Between a turning elbow and a long spout, concrete has to pass from a 125 mm bore into a narrower tube. This piece makes the passage and lines up the joint. Quantity: 60 a year.

- Datum: the spout side of a 12 mm steel flange plate with a 131.2 mm bore. The piece is fixed to it permanently.
- Past the plate lies the elbow's flange, with a recess 131.4 mm across and 5 mm deep, then the 125 mm bore. The piece must centre the spout in this recess without touching its bottom.
- The spout is a steel tube, 120 mm outside with a 3 mm wall, joined permanently, with its end 100 mm from the datum.
- No ledge may catch stones.
- Concrete at 20 bar, abrasive.
- Bending: up to 600 N m if the spout's mouth is caught while turning.

Centring, taper and tube joint all share one axis, so I turn the piece from thick S355 tube, which also welds well to plate and spout.

A 131 mm spigot goes through the plate and stands 4 mm out of it. The recess is 5 mm deep, so the flanges close before the spigot bottoms. A 137 mm shoulder lies against the plate and gives the weld its place.

Inside, the bore runs from 125 to 114 mm at about 3° a side, then straight for the last 8 mm. It meets elbow and tube at their own diameters, so no ledge is left, only a 1 mm gap at the recess's bottom. Outside it falls to 122 mm at the tube.

The spigot's wall is thinnest, 3 mm: 2 MPa × 62.5 / 3 is 42 MPa. At the tube end 600 N m gives about 14 MPa. Behind the shoulder the wall is about 7 mm, which leaves metal for wear.

The model, in CadQuery:

```python
"""Spout cone. Its shoulder lies on the spout's flange at z = 0, and its spigot reaches through into the elbow's."""

import cadquery as cq

BORE = 125
FLANGE_T = 12
SPIGOT_D = 131
SPIGOT_L = 4
SPOUT_D = 120
SPOUT_WALL = 3
CONE_L = 100
CONE_LAND = 16


def turned(profile):
    """The half section (radius, z) of a round piece."""
    return cq.Workplane("XZ").polyline(profile).close()


CONE_NOSE = -FLANGE_T - SPIGOT_L

inner, spigot = SPOUT_D / 2 - SPOUT_WALL, SPIGOT_D / 2
cone = turned([
    (BORE / 2, CONE_NOSE),
    (spigot - 0.5, CONE_NOSE),
    (spigot, CONE_NOSE + 0.5),
    (spigot, 0),
    (BORE / 2 + 6, 0),
    (BORE / 2 + 6, CONE_LAND),
    (SPOUT_D / 2 + 1, CONE_L),
    (inner, CONE_L),
    (inner, CONE_L - CONE_LAND / 2),
]).revolve(360, (0, 0, 0), (0, 1, 0))

result = cone
```
